On a welding robot the wire feeder is as live as the welding wire, while the steel shelf under it is earthed. Something must part the two.

- The feeder's foot is 130 × 96 mm with 6 mm corner radii. The shelf is at least 96 mm wide there.
- Four M6 screws with thread lock go through the foot into the shelf, at x = −52 and 6, y = ±38 mm from the foot's centre.
- Each screw wears an insulating bush, 8.8 mm across, which reaches 5.5 mm below the foot. Its flange lies on the foot, 14 mm across and 2 mm thick, under a screw head of 10 mm.
- Surface path between foot and shelf: at least 5 mm.
- The feeder weighs 4.2 kg and is shaken by the arm.
- Metal dust and some oil; 100 a year.

The bushes settle the thickness. They reach 5.5 mm below the foot, so a 6 mm plate takes them without their touching the shelf, and the screws clamp the foot, not the bushes' ends. The same 6 mm is the surface path at the plate's edge, above the 5 mm asked.

At the screw heads the bushes' flanges set the path. The screws are earthed through the shelf, and from the foot over a 14 mm flange to the head it is 2 mm up and 2 mm in: 4 mm, 1 mm less than asked. The bushes' designer is therefore asked for flanges 18 mm across and still 2 mm thick: 2 mm up and 4 mm in, 6 mm. They reach 9 mm from the screws' centres, and the foot's nearest edge is 10 mm away, so they lie wholly on it. The feeder must not be mounted with the 14 mm flanges. Below the foot the bushes stay the same, and so does the plate.

Acetal takes up hardly any water or oil, and it is stiff. It still creeps under the clamped foot, so the four screws lose some of their pull in time; their thread lock keeps them from shaking loose.

The outline copies the foot, 130 × 96 mm with 6 mm corners. A smaller plate would leave live metal facing the shelf across an air gap that fills with dust. The holes are 9 mm, a close fit on the bushes, so the plate cannot wander. It is cut from sheet by laser in one pass, with no tool to pay for.

CAD program (OpenSCAD, mm):

```openscad
// Feeder insulator.

$fn = 96;

SHELF_SPAN = [44, 140];
FEEDER_FEET = [for (x = [-52, 6], y = [-38, 38]) [x, y]];
INSULATOR_L = 130;
INSULATOR_T = 6;
INSULATED_HOLE = 9;
INSULATOR_R = 6;

INSULATOR = [INSULATOR_L, SHELF_SPAN[1] - SHELF_SPAN[0]];

eps = 0.01;

// Cylinders from z0 to z1.
module rod(d, z0, z1, points = [[0, 0]]) {
    for (p = points)
        translate([p[0], p[1], z0])
            cylinder(d = d, h = z1 - z0);
}

// Block from z0 to z1, with upright corners of radius r.
module slab(size, z0, z1, r) {
    translate([0, 0, z0])
        linear_extrude(z1 - z0)
            offset(r = r)
                square([size[0] - 2 * r, size[1] - 2 * r], center = true);
}

difference() {
    slab(INSULATOR, 0, INSULATOR_T, INSULATOR_R);
    rod(INSULATED_HOLE, -eps, INSULATOR_T + eps, FEEDER_FEET);
}
```
